In a small plane's depth adjuster, this part turns the travel of a screw into travel of the blade. The blade slides on a bed, taken as zero; it is 2.5 mm thick with a 3 mm hole directly above the screw, and a pressure pad may pass over that hole. The screw lies 3.5 mm below the bed, with a 3.98 mm journal whose thread ends 4.4 mm short of a 6 mm flange, and a threaded collar is run up from the other side to enclose the part without end play. It works in a channel 11 wide and 7 deep, swings 5° each way with the screw, and carries up to 250 N both ways; 1,500 a year.

Push and pull both go through a pin in the blade's hole, so block and pin are one piece of C360 brass. The block is milled, the pin turned and the bore reamed to 4.0, a good running pair with a steel journal.

The block is 4.6 mm long, slightly more than the 4.4 mm between flange and thread. The collar can therefore draw up against it, and a 0.3 mm countersink clears the thread's end. Both ends are alike, so it fits either way round.

At 7.5 wide and 6.5 high it has room to swing in the channel. Its top lies 0.4 under the blade, which leaves 1.1 mm of wall over the bore.

The pin is 2.98 mm across, for 0.02 mm of play. It ends 2.1 mm above the bed, 0.4 below the blade's top, so the pad passes over it. With 250 N acting 1.45 mm above the block, bending is 250 × 1.45 / 2.6 = 139 MPa, which the brass carries.

The model, in CadQuery:

```python
"""Yoke."""

import cadquery as cq

BREAK, FINE_BREAK = 0.3, 0.2  # depth of the bore's countersinks, and chamfer on the pin's tip
BLADE_T = 2.5
DRIVE_PIN = 2.98
PIN_SUNK = 0.4
FEED_D = 4
FEED_DEPTH = 3.5
UNDER_BLADE = 0.4
YOKE_L = 4.6
YOKE_W = 7.5
YOKE_H = 6.5
YOKE_R = 0.5

yoke = (
    cq.Workplane("XY", origin=(0, 0, -UNDER_BLADE))
    .rect(YOKE_L, YOKE_W)
    .extrude(-YOKE_H)
    .edges("|Z")
    .fillet(YOKE_R)
    .faces(">Z")
    .workplane(origin=(0, 0, 0))
    .circle(DRIVE_PIN / 2)
    .extrude(UNDER_BLADE + BLADE_T - PIN_SUNK)
    .faces(">Z")
    .edges()
    .chamfer(FINE_BREAK)
)
for end in ("<X", ">X"):
    yoke = (
        yoke.faces(end)
        .workplane(origin=(0, 0, -FEED_DEPTH))
        .cskHole(FEED_D, FEED_D + 2 * BREAK, 90, depth=YOKE_L)
    )

result = yoke
```
